The idler pulley of a belt axis turns on a fixed axle, which is pulled outward to tension the belt. Distances are from its middle, the same on both sides.

- Bearings: two of 35 x 80 x 21, from 13 to 34, each kept on by a 35 mm circlip.
- Housing: guide grooves 26.6 high, from 43.5 to 66.6. The axle must slide in them without turning.
- Tension screws: one M12 a side at 55, square to the axle and along the grooves, pulling on the axle itself.
- Load: the belt pulls 14,000 N at worst, shared by the bearings, against the screws.
- 300 a year; the shop has lathes, mills and a cylindrical grinder.

The screws hold the axle at ±55 and the bearings load it at ±23.5. Each side therefore bends with 7,000 x 31.5 = 220 N m, which gives 52 MPa on the 35 mm seat. Plain C45 is enough.

It is turned in one piece, 132 long, and ground on its seats. A collar 44 across and 26 long keeps the bearings apart, and circlip grooves follow outside them.

Toward the ends two flats, 26 apart, are milled to slide in the grooves with 0.6 of play. They stop the axle from turning and so keep the threads in line with the screws. The cutter leaves a radius of 6.5 where the flats begin, which avoids a sharp notch. The M12 threads run across the full 35 mm, with 7 of steel above and below, so no separate nuts are needed.

CAD program (OpenSCAD, mm):

```openscad
// Idler axle.

$fn = 96;

shaft_fillet = 0.8;
clip_35 = [33, 1.5, 1.6, 3.9];
idler_bearing = [35, 80, 21, 49, 68];  // 6307
idler_bearing_y = 13;
axle_end = 66;
axle_flat_y = 38;
axle_flats = 26;
axle_runout = 6.5;
axle_collar_d = 44;
tension_y = 55;
BOTH = [-1, 1];

// The four corners of a hole pattern.
module grid(dx, dy)
    for (i = BOTH, j = BOTH)
        translate([i * dx / 2, j * dy / 2]) children();

module rounded_square(size, r)
    offset(r = r) square(size - 2 * r, center = true);

// The corners of a circlip groove that begins at z, in rising order.
function clip_groove(clip, seat_r, z) = [
    [seat_r, z],
    [clip[0] / 2, z],
    [clip[0] / 2, z + clip[2]],
    [seat_r, z + clip[2]]
];

shaft_bevel = 1;
idler_clip_y = idler_bearing_y + idler_bearing[2];
axle_r = idler_bearing[0] / 2 - 0.005;

// The upper half section, from corners [radius, z].
half = [
    [axle_collar_d / 2, idler_bearing_y],
    for (a = [270:-7.5:180])
        [axle_r + shaft_fillet * (1 + cos(a)), idler_bearing_y + shaft_fillet * (1 + sin(a))],
    each clip_groove(clip_35, axle_r, idler_clip_y),
    [axle_r, axle_end - shaft_bevel],
    [axle_r - shaft_bevel, axle_end],
    [0, axle_end]
];

module axle()
    difference() {
        rotate_extrude()
            polygon([
                for (i = [len(half) - 1:-1:0]) [half[i][0], -half[i][1]],
                each half
            ]);

        // Flats at both ends, with rounded runouts
        rotate([90, 0, 90])
            linear_extrude(axle_collar_d, center = true)
                grid(axle_flats + axle_collar_d, 2 * axle_flat_y + axle_collar_d)
                    rounded_square(axle_collar_d, axle_runout);

        // Cross holes for the tension screws
        for (s = BOTH)
            translate([0, 0, s * tension_y])
                rotate([0, 90, 0])
                    cylinder(d = 12, h = axle_collar_d, center = true);
    }

axle();
```
